Rear half of a clamp meter's hinged jaw, with its trigger; 100,000 a year. Datum: x from the centre line, y from the foot, z back from the joint between the halves.

- Hinge: pin ø4 at (21, 131); opens 24°, tip toward +x.
- Spring: ø8, along x, its end at (27, 109.5), pushing toward +x with 7.6 to 17 N.
- Open stop: a case rib meets the trigger's inner side 15 below the pin.
- Finger: 50 N, up to 25 from the pin.
- Floating core, possibly live at 600 V: outer side x 23.6; faces at x 0.75 (y 199.5 to 205.7) and x 16.7 (y 135.2 to 140); half-thickness 5.25.
- Core liner: 0.8 thick on the core's sides and front, y 153 to 192; a foam pad 14 × 8 × 1.5 lies between it and the front half's wall.
- Coil, on the fixed core's leg: to x 16.3, y 129 to 146.2.
- Fixed tip's collar: to x 1.25, y 198.4 to 206.8, z 6.4.
- Front half: tongue 0.6 thick and high, 1.0 inside the common outline; wall x 25.4 to 26.4, y 153.5 to 167.5, to z 4.2.
- Case: slot ceiling z 8.2, free to z 12 at x 17 to 19, y 134 to 144.5, and to z 11 wherever that patch swings with the jaw. Continue its hand guard, 8.5 wide on R126 about (0, 267.6), across the slot.

Jaw and trigger are one moulding in flame-retardant ABS, so no joint lies between finger and tip. Walls are 1.6 mm, and the depth in the slot is 8 mm.

The stop sets the strength. With 50 N at the lowest of the four grip ribs, 25 mm from the pin, (50 × 25 − 17 × 22) / 15 gives about 60 N. A cross rib backs the wall where it strikes, and another ties the 7 mm hub to the finger's face. The hub's 4.3 mm hole turns freely on the pin.

The spring enters through an opening in the inner wall and ends in a three-sided pocket.

For insulation, a rib 1.2 thick rises 2.5 above the jaw between core and slot, and a rounded horn carries the hand guard on. The core has 0.25 mm of play. The tip's recess clears the collar by about 0.25 mm, and by 0.55 below, because the tip rises as it swings open. A step in the wall, open to the inside and with a melting ridge, takes the front half's tongue for ultrasonic welding.

CAD program (build123d, mm):

```python
"""Moving jaw back."""

from functools import cache
from build123d import *

FACE = 15
GUARD_W = 8.5
RIB = 1.5
JAW_OUT, JAW_IN, JAW_H, BASE_H, STEP_Y = 27.4, 14.3, 10, 8, 159.5
ARCH_Y, ARCH = 166.3, [(54, 41), (18.5, 49)]  # radius and angle of the outer arcs
WINDOW_Y, WINDOW_TOP = 168, (3.4, 196.8)
TIP_GAP, JAW_EDGE, MARK_AT, MARK = 0.5, 1.5, (21.2, 169.3), (6, 0.8)
HORN_AT, HORN_L, HORN_ANGLE = (28, 145.2), 15.4, 12  # carries the guard on across the trigger's slot
KNEE, CROOK_X, CROOK_Y = ((21.6, 133), (JAW_OUT, 146)), 17.1, 146.8  # where the jaw turns in, and steps round the coil
TRIGGER = [(28.4, 143), (35.8, 124.6), (45.6, 110)]  # the finger's face
TRIGGER_FOOT = [(35.8, 103.7), (19.5, 100.2)]
TRIGGER_RIBS, TRIGGER_RIB_D = [0.32 + 0.16 * i for i in range(4)], 2.2  # along that face
JAW_WALL, JAW_PLAY, CORE_PLAY, TIP_WALL = 1.6, 0.2, 0.25, 3
WELD_STEP, WELD_H, RIDGE, MELT = 0.95, 0.6, (0.5, 0.3), 0.13  # the halves' step, the foot and height of the ridge, and the play that it fills
COLLAR_T, COLLAR_X = 0.9, 1.25  # the fixed tip's collar enters the moving tip, and both core faces lie 0.5 behind plastic
PIVOT = (21, 131)
ANCHOR = (-CROOK_X, 123.5)
PIN_D = 4
HUB_R = 3.5
DOWEL_AT = (-21, 153)
DOWEL = (3, 1.2)
SPRING_Y = 109.5
SPRING_X = 3
SPRING_L = 24
SPRING_D = 8
BARRIER_T, BARRIER_YS, BARRIER_H = 1.2, (134.5, 144), 2.5  # ribs that lengthen the way from live metal to the hand
POCKET_Y = 99.3
STOP_ARM = 15
TIE_Y = 125.6
CORE_OUT, CORE_IN, CORE_TOP, STACK = 3.8, 2.7, 2.4, 10.5  # depth under the jaw's outer side, inner side and crown
LEG_Y, LEG_H, HEEL_X, TIP_X = 137.6, 4.8, 16.7, 0.75
CORE_KNEE = (20.2, LEG_Y - LEG_H / 2), (JAW_OUT - CORE_OUT, 143.5)
SET_BACK_X, SET_BACK_Y = 18.3, 149  # above its heel the moving core steps back behind the jaw's wall
LINER = 0.8
LINER_RIBS = (164, 184)
PAD, PAD_Y, PAD_WALL = (14, 8, 1.5), 160.5, 1


def block(outline, z0, z1, taper=1, edge=0):
    """The outline at z0, narrowing by its draft toward z1, where its edge may be rounded."""
    start = Plane((0, 0, z0), z_dir=(0, 0, z1 - z0))
    with BuildPart() as solid:
        for face in outline.faces():
            prism = extrude(Pos(Z=z0) * face, abs(z1 - z0), dir=start.z_dir, mode=Mode.PRIVATE).solid()
            add(prism.draft([f for f in prism.faces() if abs(f.normal_at().Z) < 0.5], start, taper) if taper else prism)
        if edge:
            fillet(solid.edges().filter_by_position(Axis.Z, z1 - 0.01, z1 + 0.01), edge)
    return solid.part


def discs(d, *places):
    with BuildSketch() as sketch, Locations(*places):
        Circle(d / 2)
    return sketch.sketch


def slabs(w, h, *places, r=0):
    with BuildSketch() as sketch, Locations(*places):
        RectangleRounded(w, h, r) if r else Rectangle(w, h)
    return sketch.sketch


def area(x0, x1, y0, y1):
    return slabs(x1 - x0, y1 - y0, ((x0 + x1) / 2, (y0 + y1) / 2))


def band(y0=0, y1=220):
    return area(-50, 50, y0, y1)


def grown(outline, by):
    """The outline moved out by so much, in lines and true arcs."""
    if not by:
        return outline
    wire = outline.face().outer_wire().offset_2d(by, kind=Kind.INTERSECTION)
    edges = [e if e.geom_type in (GeomType.LINE, GeomType.CIRCLE) else Edge.make_three_point_arc(e @ 0, e @ 0.5, e @ 1) for e in wire.edges()]
    with BuildSketch() as sketch:
        make_face(edges)
    return sketch.sketch


def corners(sketch, *points):
    return [sketch.vertices().sort_by_distance((*p, 0))[0] for p in points]


@cache
def arch(knee, out=0, top=0):
    """The right half of the jaws' outline, so far under their side and their crown."""
    start = (JAW_OUT - out, ARCH_Y + out - top)
    with BuildSketch() as outside:
        with BuildLine():
            Polyline((-20, knee[0][1]), *knee, start)
            side = JernArc(start, (0, 1), ARCH[0][0] - out, ARCH[0][1])
            crown = JernArc(side @ 1, side % 1, ARCH[1][0] - out, ARCH[1][1])
            Polyline(crown @ 1, (-20, (crown @ 1).Y), (-20, knee[0][1]))
        make_face()
    return outside.sketch


@cache
def window():
    with BuildSketch() as inside:
        with BuildLine():
            Polyline(WINDOW_TOP, (-25, WINDOW_TOP[1]), (-25, LEG_Y + LEG_H / 2 + CORE_IN), (JAW_IN, LEG_Y + LEG_H / 2 + CORE_IN), (JAW_IN, WINDOW_Y))
            TangentArc((JAW_IN, WINDOW_Y), WINDOW_TOP, tangent=(0, 1))
        make_face()
        fillet(corners(inside, WINDOW_TOP), 2.5)
    return inside.sketch


@cache
def limb():
    """The right jaw from tip to heel."""
    return arch(KNEE) - window() - area(-30, TIP_GAP / 2, 120, 220) - area(-30, CROOK_X, 120, CROOK_Y)


@cache
def core_half(by=0):
    """The right half of the core's ring, grown by so much."""
    return grown(arch(CORE_KNEE, CORE_OUT, CORE_TOP), by) - grown(window(), CORE_IN - by)


def core_outline(moving, stock=0):
    """The fixed core carries the straight leg; both are ground at tip and heel."""
    if moving:
        knee, recess = area(HEEL_X, JAW_OUT - CORE_OUT, LEG_Y - LEG_H / 2, SET_BACK_Y), area(0, SET_BACK_X, LEG_Y + LEG_H / 2, SET_BACK_Y)
        return core_half() + knee - recess - area(-30, TIP_X - stock, 120, 220) - area(-30, HEEL_X - stock, 120, WINDOW_Y)
    return core_half().mirror(Plane.YZ) - area(HEEL_X + stock, 30, 120, 220) - area(TIP_X + stock, 30, WINDOW_Y, 220)


def round_tip(x0, x1, by, below=0, taper=0.7):
    """A half of the core's section at the tip, grown by so much."""
    top = arch(KNEE).bounding_box().max.Y - CORE_TOP
    return block(area(x0, x1, WINDOW_TOP[1] + CORE_IN - by - below, top + by), 0, STACK / 2 + by, taper)


@cache
def trigger_face():
    return Edge.make_three_point_arc(*TRIGGER)


@cache
def jaw_outline(moving):
    with BuildSketch() as jaw:
        if moving:
            with BuildLine():
                add(trigger_face())
                ThreePointArc(TRIGGER[2], *TRIGGER_FOOT)
                Polyline(TRIGGER_FOOT[1], (TRIGGER_FOOT[1][0], 125), (CROOK_X, PIVOT[1] - 1), (CROOK_X, 143), TRIGGER[0])
            make_face()
            fillet(corners(jaw, TRIGGER[2]), 2.5)
            with Locations(HORN_AT):
                SlotOverall(HORN_L, GUARD_W - 0.5, rotation=HORN_ANGLE)
            add(limb())
            fillet(corners(jaw, (JAW_OUT, 149), (29, 141.3), (TRIGGER_FOOT[1][0], 125)), 0.6)
        else:
            with BuildLine():  # a tail runs past the coil to the pin
                eye = CenterArc(ANCHOR, KNEE[0][0] - CROOK_X, 180, 270)
                Polyline(eye @ 1, (-CROOK_X, KNEE[0][1]), (-KNEE[0][0], KNEE[0][1]), eye @ 0)
            make_face()
            add(limb().mirror(Plane.YZ))
    return jaw.sketch


def seat_outline(long=2):
    half = SPRING_D / 2 + 0.3
    return area(-RIB, long, -half - RIB, half + RIB) - area(0, long + 1, -half, half)


def spring_seat(floor, long=2):
    """A pocket for the return spring's end at the origin, open toward +x."""
    return block(seat_outline(long), floor, 0, 0.5) + block(area(-1, 2, -0.6, 0.6), floor, SPRING_D / 2 + 0.3, 0)


@cache
def jaw_half(moving):
    outline, way, pin = jaw_outline(moving), 1 if moving else -1, PIVOT if moving else ANCHOR
    upper, low = limb() if moving else limb().mirror(Plane.YZ), block(band(y1=STEP_Y), -1, FACE, 0)
    tip = area(-TIP_WALL, TIP_WALL, WINDOW_Y, 220)
    with BuildPart() as jaw:
        add(block(outline & band(y1=STEP_Y + 5), 0, BASE_H, edge=JAW_EDGE) & low)
        add(block(upper - band(y1=STEP_Y - 5), 0, JAW_H, edge=JAW_EDGE) - low)
        add(block(slabs(*MARK, (way * MARK_AT[0], MARK_AT[1]), r=0.35), JAW_H, JAW_H + 0.3, 0))  # the conductor's centre
        if moving:
            add(block(discs(TRIGGER_RIB_D, *[trigger_face() @ t - Vector(0.3, 0.2) for t in TRIGGER_RIBS]), 0, BASE_H - 1.4, edge=0.8))
            add(block(area(CROOK_X + 0.2, CROOK_X + 0.2 + BARRIER_T, *BARRIER_YS), BASE_H - JAW_EDGE, BASE_H + BARRIER_H, 0.5))  # between the core and the trigger's slot
        else:
            add(round_tip(-1, COLLAR_X, CORE_PLAY + COLLAR_T))
            add(block(discs(DOWEL[0], DOWEL_AT), BASE_H, BASE_H + DOWEL[1], 0, 0.3))
        add(block(grown(outline, -JAW_WALL) & band(y1=STEP_Y + 5), 0, BASE_H - JAW_WALL, edge=0.7 if moving else 0.45) & Pos(Y=JAW_WALL) * low, mode=Mode.SUBTRACT)
        add(block(grown(upper, -JAW_WALL) - band(y1=STEP_Y - 5) - tip, 0, JAW_H - JAW_WALL, edge=JAW_WALL / 2) - Pos(Y=JAW_WALL) * low, mode=Mode.SUBTRACT)
        for y in LINER_RIBS:  # ribs, hub and seats
            add(block(band(y - 0.6, y + 0.6) & grown(upper, -1), JAW_H - JAW_WALL, STACK / 2 + LINER + JAW_PLAY, 0.5))
        add(block(discs(2 * HUB_R, pin), BASE_H - JAW_WALL, 0))
        add(block(discs(PIN_D + (0.3 if moving else 0.2), pin), 0, BASE_H, 0.6), mode=Mode.SUBTRACT)
        add(block(grown(core_outline(moving, 1), CORE_PLAY), 0, STACK / 2 + JAW_PLAY, 0.7), mode=Mode.SUBTRACT)  # windows in which the core floats
        if moving:
            add(round_tip(-1, COLLAR_X + TIP_GAP, CORE_PLAY + COLLAR_T + 0.25, 0.3), mode=Mode.SUBTRACT)  # the tip rises as it opens
            add(block(area(18, 23, 102.5, SPRING_Y + 5), 0, SPRING_D / 2 + 0.8), mode=Mode.SUBTRACT)
            add(spring_seat(BASE_H - JAW_WALL).moved(Location((SPRING_X + SPRING_L, SPRING_Y), 180)))
            add(block(area(TRIGGER_FOOT[1][0] + 1, SPRING_X + SPRING_L + 1, PIVOT[1] - STOP_ARM - 1, PIVOT[1] - STOP_ARM + 0.2), BASE_H - JAW_WALL, 0, 0.5))  # backs the wall at the open stop
            add(block((band(TIE_Y - 0.6, TIE_Y + 0.6) + area(0, PIVOT[0] + 1, TIE_Y, PIVOT[1] - HUB_R + 0.8)) & grown(outline, -1), BASE_H - JAW_WALL, 0, 0.5))  # ties the hub to the finger's face
    return jaw.part


moving = True
back = True

outline, way = jaw_outline(moving), 1 if moving else -1
wall = lambda a, b: grown(outline, -a) - grown(outline, -b)
side = lambda play: area(24 - play, 50, POCKET_Y, 160) if moving else area(-50, play - 19.5, ANCHOR[1] + HUB_R - play, 160)
seam = lambda play: band(CROOK_Y + 2 - play) + side(play) - area(play - TIP_WALL - 0.5, TIP_WALL + 0.5 - play, 190, 220)
pad_wall = lambda play: slabs(PAD_WALL + 2 * play, PAD[0] + 2 * play, (way * (JAW_OUT - WELD_STEP - 0.08 - PAD_WALL / 2), PAD_Y))
with BuildPart() as jaw:
    if back:
        add(jaw_half(moving))
        add(block(wall(WELD_STEP, JAW_WALL + 0.2) & seam(0.2), 0, WELD_H + MELT), mode=Mode.SUBTRACT)
        add(block(wall(JAW_WALL - RIDGE[0], JAW_WALL) & seam(0), WELD_H + MELT, WELD_H + MELT - RIDGE[1], 35))
        add(block(pad_wall(0.06), 0, PAD[1] / 2 + 0.4, 0.5), mode=Mode.SUBTRACT)
    else:
        add(jaw_half(moving).mirror(Plane.XY))
        add(block(wall(WELD_STEP + 0.05, JAW_WALL) & seam(0), 0, WELD_H))
        add(block(pad_wall(0), 0, PAD[1] / 2 + 0.2, 0.5))  # it holds the pad clear of the second half
        add(block(pad_wall(0), 0, JAW_WALL - JAW_H - 0.2, 0.5) - block(band(y1=STEP_Y + 1), JAW_WALL - BASE_H - 0.2, -JAW_H, 0))

result = jaw.part
```
